- A robot's turning stop is a block that slides in a curved track. This part keeps the block from lifting out.
- Datum: the robot's vertical axis, and the shelf's top as z = 0.
- Block: foot 34° long, outer radius 243.7, top at z = −0.3. It slides 24° each way from the middle; in a crash the buffer ahead of it is crushed by up to 65 mm, which lets it go up to 17° further. Its upright part reaches radius 232 and z = 45.
- Shelf: solid from radius 244 to 266, can be tapped.
- In a crash the upright is pushed with 60 kN, 48 mm above the buffer's line. Over a foot about 130 mm long, one end lifts with 60 × 48 / 130 = 22 kN.
- The block must come out for service when this part is off.
- 1,500 yearly; greased, under a cover.

The foot can lift anywhere along its travel, 24° + 17° = 41° each way, so the keeper is an arc of ±42°. In a crash the foot's front end goes beyond that, but the rear end is the one that lifts, and it stays within 24° + 17° − 17° = 24° of the middle. Its inner edge at radius 233 overlaps the foot by 10.7 mm and passes the upright by 1 mm.

A flat plate does this, laser-cut from 15 mm S355, with the holes drilled in a jig and the plate zinc plated. Seven M12 button heads, 35 mm long and of class 12.9, stand at radius 255, 13° or 58 mm apart, so there are always screws near the end that lifts.

The lift acts about 16.7 mm inside the screws' circle. If one 58 mm pitch takes it all, the plate bends at the hole to 22,000 × 16.7 / 1,669 mm³ = 220 MPa, against a yield of about 355. A 9.53 mm plate with holes for M10 would come to 22,000 × 16.7 / 711 mm³ = 517 MPa, and yield.

The plate also levers on its outer edge, 11 mm beyond the screws, so one screw can be pulled with 22 × 27.7 / 11 = 55 kN. The end that lifts presses on a short stretch and can stand right at a screw, so the neighbours can't be counted on. An M10 button head bears about 45 kN and would stretch, and more of them wouldn't help. An M12 bears about 65, so it holds the 55 alone.

The screws go 20 mm into the shelf, and the base's designer is asked for seven M12 threads there, 23 mm deep. With the screws out the plate lifts off, and the block is free.

The model, in FreeCAD:

```python
"""Stop keeper."""

import math
import FreeCAD as App
import Part
from FreeCAD import Vector


def polar(r, angle):
    return r * math.cos(math.radians(angle)), r * math.sin(math.radians(angle))


SHELF_R = 266
KEEPER = (233, SHELF_R)
KEEPER_HALF = 42
KEEPER_T = 15
KEEPER_SCREWS = [polar(255, a) for a in range(-39, 40, 13)]
CLEARANCE = {3: 3.4, 4: 4.5, 5: 5.5, 6: 6.6, 8: 9, 10: 11, 12: 13.5, 16: 17.5}


def track_outline(radii, half):
    """A stretch of a ring about the robot's vertical axis."""
    a, b, c = [Vector(*polar(radii[0], angle)) for angle in (-half, 0, half)]
    d, e, f = [Vector(*polar(radii[1], angle)) for angle in (-half, 0, half)]
    edges = [
        Part.LineSegment(a, d).toShape(),
        Part.Arc(d, e, f).toShape(),
        Part.LineSegment(f, c).toShape(),
        Part.Arc(c, b, a).toShape(),
    ]
    return Part.Face(Part.Wire(edges))


keeper = track_outline(KEEPER, KEEPER_HALF).extrude(Vector(0, 0, KEEPER_T))
corners = [e for e in keeper.Edges if e.BoundBox.ZLength > KEEPER_T / 2]
keeper = keeper.makeFillet(4, corners)

screws = [Part.makeCylinder(CLEARANCE[12] / 2, KEEPER_T + 2, Vector(x, y, -1)) for x, y in KEEPER_SCREWS]
keeper = keeper.cut(screws)

result = keeper
Part.show(result)
```
